An overload clutch protects the gearmotor that swings a robot's lifting arms. Twelve 3 mm balls, held in the driven gear's web at 11.5 mm radius, are pressed by springs with 600 N into this disc, which turns the axle. Heights count from the collar face of the axle's inner bush.
- Hold 8 N m; let go before 11.4 N m. Greased, with friction of 0.06 to 0.11.
- The balls' far side rests on a washer at 5.0 mm. The gear's web starts at 2.6 mm, inside a 27 mm bore.
- The axle has a hexagon 12.2 across flats from 0.9 mm up.
- A 1 mm wire ring, 13 mm over its outside and with its upper side at 0.8 mm, holds the disc against the springs. The disc must keep the ring from opening.
- 300 a year.

The slope of the ball seats sets the slip torque. With 90° cones the springs alone give 600 N x 11.5 mm x tan 45° = 6.9 N m, and friction should lift that to 8.8 to 10.8 N m, still to be tested. Flatter 140° cones would give 2.5 N m before friction, far too little.

Each ball sinks 0.5 mm into its seat. It then touches the cone 0.06 mm below the face, not on the edge. That makes the disc 2.4 mm thick, and its face stays 0.1 mm clear of the web. At 26.4 mm across it fits the gear's bore.

The hexagon is 12.26 mm across flats, for a sliding fit. On the back a pocket 13.1 mm wide and 0.7 mm deep closes round the wire ring, so the ring cannot spread out of its groove.

Balls dent soft steel, so I turn the disc from 16MnCr5, broach the hexagon and case-harden it.

The part in OpenSCAD (millimetres):

```openscad
// Flipper clutch disc. z = 0 is its back, 0.1 mm above the collar face of the axle's inner bush; the ball seats face up.

$fn = 96;
eps = 0.01;

CHEEK_X = 56;
CHAMBER_X = CHEEK_X + 1.5;
SEAT_X = CHAMBER_X - 0.8;
BUSH_T = 1;
FLATS_PLAY = 0.06;
FLIPPER_SEATS = [11.5, 90, 0.5];  // radius, angle, lift
BALLS = 12;
BALL_D = 3;
CLUTCH_HEX = 12.2;
DISC_X = SEAT_X + BUSH_T + 0.1;
DISC_RIM = 1.7;
PRESSURE_X = 62.7;
RING_POCKET = [13.1, 0.7];  // diameter, depth

module hexagon(across) {
    circle(r = across / 2 / cos(30), $fn = 6);
}

module ball_places(seats, z) {
    for (k = [0 : BALLS - 1])
        rotate([0, 0, 360 * k / BALLS])
            translate([seats[0], 0, z])
                children();
}

module clutch_disc(seats) {
    // Radius and thickness of a clutch disc, and the depth of its seats.
    radius = seats[0] + DISC_RIM;
    thickness = PRESSURE_X - BALL_D + seats[2] - DISC_X;
    depth = seats[2] + BALL_D / 2 / sin(seats[1] / 2) - BALL_D / 2;

    difference() {
        cylinder(h = thickness, r = radius);

        translate([0, 0, -eps])
            linear_extrude(thickness + 2 * eps)
                hexagon(CLUTCH_HEX + FLATS_PLAY);

        translate([0, 0, -2 * eps])
            cylinder(h = RING_POCKET[1] + 2 * eps, d = RING_POCKET[0]);

        ball_places(seats, thickness - depth)
            cylinder(h = depth + eps, r1 = 0, r2 = (depth + eps) * tan(seats[1] / 2));
    }
}

clutch_disc(FLIPPER_SEATS);
```
